- Inboard half of the bracket that holds a landing leg under a corner of a drone's frame.
- Datum: the side tube's axis where the cross tube meets it. u runs along the side tube, v down a plane that leans 12° outboard.
- Above: a flat gusset face, 14 mm below the axis. It has 3.3 mm rivet holes 27 mm inboard, at u = 0 and ±43; the middle one runs on into the cross tube.
- Outboard: two leg clamps, 42 x 8 mm. They bear on this part 21.5 mm inboard of the axis, square to the plane. Their M3 bolts are at (u, v) = (51.2, 96.6), (19.1, 107.7), (70.8, 153.3) and (38.6, 164.4).
- Two 10 mm spacers with M3 bolts, at (38, 40) and (31.7, 92.2).
- Landing: 229 N upward at the foot, 80 mm outboard of the axis. This pulls about 400 N away from the gusset.
- Outdoor use. 20 a year, plus 20 of the other hand.

The part must join a leaning bracket to a level gusset and resist being pulled off it. I cut it from 1.5 mm 5052-H32 and fold it, since this alloy takes a tight bend and twenty a year justify no tool.

Three tabs along the top fold by 78°, not 90°, so they lie flat on the gusset while the plate leans 12°. They are 16, 30 and 16 mm wide; the widest takes the rivet that also holds the cross tube. The 400 N spread over three rivets averages about 130 N each. Shallow reliefs between the tabs let each one fold on its own.

The leg also pushes sideways on the sheet, so both sloping edges carry a flange with 6 mm of straight height. The flanges start a little below the top, clear of the tabs' bends. The outline narrows toward the lower clamp and ends 10 mm past its centre. Two round windows, 34 and 22 mm, save weight between the bolts.

CAD program (CadQuery, mm):

```python
"""Inner leg plate. x is u and y is v, so +y points down; z = 0 is the face that the clamps bear on, 21.5 mm inboard of the side tube's axis, and +z points inboard."""

import math
import cadquery as cq

FRAME_Z = 410
TUBE_D = 25
TUBE_R = TUBE_D / 2
SHEET = 1.5
M3_CLEAR, RIVET_HOLE = 3.4, 3.3  # for M3 screws and 3.2 blind rivets; each rivet hole is drilled through once more in the frame jig
FLANGE = 6  # straight height of a stiffening flange
CROSS_RIVETS = (27, 60, 92)
TAB_RIVET, TAB_W, MID_TAB_W, TAB_L = (CROSS_RIVETS[0], 43), 16, 30, 13  # the inner leg plate's three tabs
CLAMP_H = 17
CLAMP_BOLT = 17
SPLAY, RAKE = 12, 19
LEG_L, LEG_CLAMPS = 325, (108, 168)
FOOT_D, FOOT_H, FOOT_EDGE = 28, 13, 12
BRACKET_END, BRACKET_HALF = 178, 26
BRACKET_WINDOWS = [(12, 64, 34), (45, 130, 22)]
LEG_SPACER = (38, 40)
LEG_SPACER_D = 10
SIN_S, COS_S = math.sin(math.radians(SPLAY)), math.cos(math.radians(SPLAY))
SIN_R, COS_R = math.sin(math.radians(RAKE)), math.cos(math.radians(RAKE))
LEG_IN, INNER_IN = CLAMP_H - TUBE_R, 2 * CLAMP_H - TUBE_R  # inboard of the side tube's axis
LEG_COS = COS_S * COS_R
LEG_END = (FRAME_Z - LEG_IN * SIN_S - FOOT_EDGE - (FOOT_D / 2 - FOOT_EDGE) * math.sqrt(1 - LEG_COS**2)) / LEG_COS + FOOT_EDGE - FOOT_H
INNER_TOP = (TUBE_R + 3 * SHEET - (INNER_IN + 2 * SHEET) * SIN_S) / COS_S
TAB_ROOT = (INNER_IN + 2 * SHEET) * COS_S - INNER_TOP * SIN_S


def on_leg(along, across=0):
    return (along * SIN_R + across * COS_R, along * COS_R - across * SIN_R)


def between(a, b, share):
    return tuple(p + (q - p) * share for p, q in zip(a, b))


LEG_STOP = on_leg(LEG_END - LEG_L - LEG_SPACER_D / 2)  # a second spacer takes the leg's thrust on landing
LEG_BOLTS = [on_leg(s, side * CLAMP_BOLT) for s in LEG_CLAMPS for side in (-1, 1)] + [LEG_SPACER, LEG_STOP]
BRACKET_FOOT = [on_leg(BRACKET_END, BRACKET_HALF), on_leg(BRACKET_END, -BRACKET_HALF)]
INNER_HALF = TAB_RIVET[1] + TAB_W / 2
INNER = [(-INNER_HALF, INNER_TOP), (INNER_HALF, INNER_TOP), *BRACKET_FOOT]
INNER_TABS = [((u - w / 2, INNER_TOP), (u + w / 2, INNER_TOP), 90 - SPLAY) for u, w in ((-TAB_RIVET[1], TAB_W), (0, MID_TAB_W), (TAB_RIVET[1], TAB_W))]
INNER_FLANGES = [(between(INNER[1], INNER[2], 0.15), INNER[2], 90), (INNER[3], between(INNER[0], INNER[3], 0.15), 90)]


def flange_plane(a, b, angle):
    """The outer face of a flange: origin at the middle of its root, y away from the bend, z into the sheet."""
    along, up, turn = (cq.Vector(*b, 0) - cq.Vector(*a, 0)).normalized(), cq.Vector(0, 0, 1), math.radians(angle)
    out = along.cross(up)
    root = cq.Vector(*between(a, b, 0.5), 0) + (out * math.sin(turn) + up * (1 - math.cos(turn))) * (2 * SHEET)
    return cq.Plane(origin=root, xDir=along * -1, normal=up * math.cos(turn) - out * math.sin(turn))


def flange(a, b, angle, height):
    along, width = (cq.Vector(*b, 0) - cq.Vector(*a, 0)).normalized(), math.dist(a, b)
    root = cq.Plane(origin=(*between(a, b, 0.5), SHEET / 2), xDir=along, normal=along.cross(cq.Vector(0, 0, 1)))
    bend = cq.Workplane(root).rect(width, SHEET).revolve(angle, (0, 1.5 * SHEET, 0), (-1, 1.5 * SHEET, 0))
    leaf = cq.Workplane(flange_plane(a, b, angle)).box(width, height, SHEET, centered=(True, False, False))
    return bend.union(leaf)


plate = cq.Workplane("XY").polyline(INNER).close().pushPoints(LEG_BOLTS).circle(M3_CLEAR / 2)
for u, v, d in BRACKET_WINDOWS:
    plate = plate.moveTo(u, v).circle(d / 2)
plate = plate.extrude(SHEET)

for (_, a, _), (b, _, _) in zip(INNER_TABS, INNER_TABS[1:]):
    relief = cq.Workplane("XY").moveTo(*between(a, b, 0.5)).rect(b[0] - a[0], 2 * SHEET).extrude(SHEET)
    plate = plate.cut(relief)  # relief between the tabs

for fold in INNER_FLANGES:
    plate = plate.union(flange(*fold, FLANGE))

for fold in INNER_TABS:
    rivet = cq.Workplane(flange_plane(*fold)).moveTo(0, TAB_RIVET[0] - TAB_ROOT).circle(RIVET_HOLE / 2).extrude(SHEET)
    plate = plate.union(flange(*fold, TAB_L)).cut(rivet)

result = plate
```
